The gear case of a robot's drive wheel is open on its outer side, and this part closes it. Distances run from the axle toward the arm's pivot, and outward from the case's rim.

- It holds the axle's outer bush, 11 across and 5 long, from 6.6 to 11.6 out, under up to 40 N.
- It steadies two fixed 2 mm gear pins: one at 18.9, ending 9.1 out, and one at 33.9, ending 3.1 out. The first carries about 30 N.
- The output gear, of tip radius 15.2 about the axle, reaches 6.0 out. A pinion of tip radius 5.1 on the first pin reaches 6.3 out.
- Three 2.2 mm screws enter the case at (-16.7, ±11.7) and (57.6, 0).
- The case's opening has a radius of 16 about the axle and narrows to 13.1 about the second pin; a part 23.6 wide runs on to 53.9. The rim round it is about 2 wide.
- A wall stands 14 out beside the axle, and 5 out beside the last screw.
- While the robot stands on its wheels, a fixed stop 18 above the axle bears on the cover's edge, from 0.8 out, with up to 8 N.
- Dust and hair surround it, and the gears are greased.
- Left and right wheels need 100,000 a year together.

A pressed-in bush needs a seat that does not relax, so the cover is moulded in acetal, which creeps little. The seat is 0.09 mm smaller than the bush and has about 1.8 mm of wall round it.

The output gear stands above the rim. A flat lid would have to be thick all over, so a 1.8 mm plate rises into a dome only over that gear and the pinion, 0.7 mm clear of the gear's teeth. The plate follows the case's rim, and its edge meets the stop 18 mm from the axle. The bush's boss stands on the dome and reaches 13.4 mm out, inside the 14 mm allowed. Its end is closed by 1.5 mm, which keeps hair from the bearing.

The pins reach 2.5 and 3.1 mm into blind holes of 2.04 mm diameter, so they slip in as the cover goes on. The outline is symmetrical about the line of the gears, and one mould serves both wheels.

CAD program (build123d, mm):

```python
"""Wheel cover. The axle is the z axis, x runs toward the arm's pivot, and the case's rim lies at z = 10.9."""

from math import acos, atan2, cos, degrees, hypot, radians, sin
from build123d import *

DRAFT = 0.6
WALL = 2.0
THIN = 1.8
SMALL_CLEAR = 2.5
FINE = 0.5
COARSE = 0.7
PINION_T = 12
CLUSTER_T = 48
WHEEL_GEAR_T = 42
STAGE = FINE * (PINION_T + CLUSTER_T) / 2
PIN_D = 2.0
TIGHT = 0.09
W_RIM = 10.9
W_DOME = 17.5
U_SECOND = COARSE * (PINION_T + WHEEL_GEAR_T) / 2
U_FIRST = U_SECOND + STAGE
U_MOTOR = U_SECOND + 2 * STAGE
CASE_SCREWS = ((-16.7, 11.7), (-16.7, -11.7), (57.6, 0))


def polar(r, angle, centre=(0, 0)):
    return centre[0] + r * cos(radians(angle)), centre[1] + r * sin(radians(angle))


def rect(x0, x1, y0, y1, r=0.0):
    with BuildSketch() as sketch:
        with Locations(((x0 + x1) / 2, (y0 + y1) / 2)):
            RectangleRounded(abs(x1 - x0), abs(y1 - y0), r) if r else Rectangle(abs(x1 - x0), abs(y1 - y0))
    return sketch.sketch


def discs(r, *centres):
    with BuildSketch() as sketch:
        with Locations(*centres or [(0, 0)]):
            Circle(r)
    return sketch.sketch


def link(a, ra, b, rb):
    """Two circles and the tangents between them."""
    way, span = degrees(atan2(b[1] - a[1], b[0] - a[0])), hypot(b[0] - a[0], b[1] - a[1])
    spread = degrees(acos((ra - rb) / span))
    with BuildSketch() as sketch:
        with BuildLine():
            ThreePointArc(polar(ra, way + spread, a), polar(ra, way + 180, a), polar(ra, way - spread, a))
            Line(polar(ra, way - spread, a), polar(rb, way - spread, b))
            ThreePointArc(polar(rb, way - spread, b), polar(rb, way, b), polar(rb, way + spread, b))
            Line(polar(rb, way + spread, b), polar(ra, way + spread, a))
        make_face()
    return sketch.sketch


def prism(sketch, z0, z1, draft=DRAFT, plane=Plane.XY):
    """Solids that have the outline of a sketch, or of several, at z0 and narrow by the draft on their way to z1."""
    solids, way = [], Vector(0, 0, 1 if z1 > z0 else -1)
    for face in [face for one in (sketch if isinstance(sketch, list) else [sketch]) for face in one.faces()]:
        solid = Solid.extrude(Pos(Z=z0) * face, (0, 0, z1 - z0))
        if draft:
            sides = [f for f in solid.faces() if abs(f.normal_at().Z) < 0.5]
            solid = solid.draft(sides, Plane((0, 0, z0), z_dir=way), draft)
        solids.append(plane * solid)
    return Part() + solids


def pad(sketch, z0, z1, draft=DRAFT, plane=Plane.XY):
    add(prism(sketch, z0, z1, draft, plane))


def pocket(sketch, z0, z1, draft=DRAFT, plane=Plane.XY):
    add(prism(sketch, z0, z1, draft, plane), mode=Mode.SUBTRACT)


def block(sketch, z0, z1, plane=Plane.XY):
    pad(sketch, z0, z1, 0, plane)


def holes(d, centres, z0, z1, plane=Plane.XY):
    pocket(discs(d / 2, *centres), z0, z1, 0, plane)


SHAFT_D = 8.0
BUSH_D = 11.0
BUSH_L = 5.0
GEAR_PINS = ((U_SECOND, 0), (U_FIRST, 0))


def case_room(extra=0.0):
    return [link((0, 0), 16 + extra, (U_FIRST, 0), 13.1 + extra), rect(U_FIRST, U_MOTOR + 5 + extra, -11.8 - extra, 11.8 + extra, 2 + extra)]


def case_plan():
    webs = [link((u, v), 1.2, (0.83 * u, 0.83 * v), 1.2) for u, v in CASE_SCREWS[:2]]
    return [*case_room(WALL), discs(2.6, *CASE_SCREWS), *webs]


def dome(extra=0.0):
    return link((0, 0), 15.9 + extra, (U_SECOND, 0), 6.2 + extra)


top = W_DOME + THIN
with BuildPart() as part:
    block(case_plan(), W_RIM, W_RIM + THIN)
    pad(dome(THIN), W_RIM + 1, top)
    pad(discs(7.3), top, W_DOME + BUSH_L + THIN)
    pad(discs(2.5, GEAR_PINS[0]), top, 21.6)
    pad(discs(2.5, GEAR_PINS[1]), W_RIM + THIN, 15.6)
    pocket(dome(), W_RIM, W_DOME)
    holes(BUSH_D - TIGHT, [(0, 0)], W_DOME, W_DOME + BUSH_L)
    holes(SHAFT_D + 0.6, [(0, 0)], W_DOME, W_DOME + BUSH_L + 0.3)
    holes(PIN_D + 0.04, GEAR_PINS[:1], W_DOME, 20.3)
    holes(PIN_D + 0.04, GEAR_PINS[1:], W_RIM, 14.3)
    holes(SMALL_CLEAR, CASE_SCREWS, W_RIM, W_RIM + THIN)

result = part.part
```
